Where a robot's spine meets the back of its screen head, bolts and cables have to be hidden by a removable cover. Take as datum the point on the head's back midway between the cover's two M4 screws; y is up. The head's shell has an opening from x −72 to 72, with its top at y 48; below, a metal lip closes it up to y −55. The spine is 140 mm wide and ends at y 16. Its rear face stands 31 mm behind the head's back and holds the M4 threads at (±16, 0). Cables rise at x ±62 and turn into the head above the spine's end. The cover carries no load but gets knocked by hands and furniture. It matches moulded neighbours in look, and 500 are made a year.

A visible, rounded cap with screw wells suits injection moulding. PC-ABS takes knocks and matches the neighbours. Walls are 2.5 mm with 2 degrees of draft.

At the rim it measures 162 × 116 mm, from y −60 to 56, so it laps the opening by 9 mm at the sides and 8 mm at the top. It doesn't lap the lip: at the rim the notch for the spine is 145 mm wide, wider than the opening, so a slot of 6 mm between the lip and the spine's front face stays open toward the floor. The cover is 38 mm deep, which leaves 4.5 mm between the spine's back and the inside, and the space above the spine's end stays free for the cables.

Two bosses reach down to the spine. Each is a well of 8.4 mm with a 2.5 mm floor, so the M4 heads sit deep and clamp plastic directly on metal. The lower wall has a notch for the spine, 141 mm wide at its inner end. Its sides lean 3.5 degrees, so that the mould's steel faces close on each other without rubbing, and no slide is needed.

CAD program (CadQuery, mm):

```python
"""Neck cover: origin on the head's back in the middle of the rim, 2 mm below the point midway between the screws; y is up, z points to the rear."""

import math
import cadquery as cq

SIDES = (-1, 1)
CLEAR = {3: 3.4, 4: 4.5, 5: 5.5, 6: 6.6, 8: 9}
SHUT_OFF = 3.5
ROOT_R = 0.8


def pairs(*spots):
    """Each spot on both sides of the centre line."""
    return [(s * x, *rest) for s in SIDES for x, *rest in spots]


def tan(angle):
    return math.tan(math.radians(angle))


SPINE_AT = (0, 108, 850)
SPINE_W = 140
SPINE_T = 25
HEAD_Y = 30
HEAD_D = 72
SKIN = 2.5
NECK_COVER_SCREWS = pairs((16, 82))
NECK_COVER = (162, 116, 80, 38)


def bosses(spots, z, d, height, taper):
    """Moulded bosses or core pins, d across at their free ends, which lie at z; they widen along +z."""
    return cq.Workplane("XY", origin=(0, 0, z)).pushPoints(spots).circle(d / 2).extrude(height, taper=-taper)


def drafted(size, radius, z0, z1, draft, centre=(0, 0)):
    """A rounded block of that size at z0, narrowing toward z1."""
    sections = []
    for z in (z0, z1):
        inset = abs(z - z0) * tan(draft)
        section = cq.Sketch().rect(size[0] - 2 * inset, size[1] - 2 * inset).vertices().fillet(radius - inset)
        sections.append(section.moved(cq.Location(cq.Vector(*centre, z))))
    return cq.Workplane("XY").placeSketch(*sections).loft()


def notch(half, high, y=0):
    """A gap in a moulded wall that stands at y; it widens toward the rim."""
    return drafted((2 * half, 14), 1, high, -1, -SHUT_OFF, (0, y))


def neck_cover_body(inset=0):
    w, h, _, depth = NECK_COVER
    body = drafted((w - 2 * inset, h - 2 * inset), 10 - inset, -inset, depth - inset, 2)
    return body.faces(">Z").edges().fillet(6 - inset)


SPINE_BACK = SPINE_AT[1] + SPINE_T - HEAD_Y


def spine_notch():
    return notch(SPINE_W / 2 + 0.5, SPINE_BACK - HEAD_D + 0.4, -NECK_COVER[1] / 2)


seat, spots = SPINE_BACK - HEAD_D, [(x, y - NECK_COVER[2]) for x, y in NECK_COVER_SCREWS]
ceiling = NECK_COVER[3] - SKIN

cover = (
    neck_cover_body()
    .cut(neck_cover_body(SKIN))
    .union(bosses(spots, seat, 12.6, NECK_COVER[3] - 1 - seat, 1))
)
# the roots of the screw bosses
cover = cover.edges(cq.selectors.BoxSelector((-30, -10, ceiling - 0.1), (30, 15, ceiling + 0.1))).fillet(ROOT_R)

screw_holes = cq.Workplane("XY", origin=(0, 0, seat)).pushPoints(spots).circle(CLEAR[4] / 2).extrude(SKIN)
cover = (
    cover
    .cut(bosses(spots, seat + SKIN, 8.4, 10, 1))
    .cut(screw_holes)
    .cut(spine_notch())
)

result = cover
```
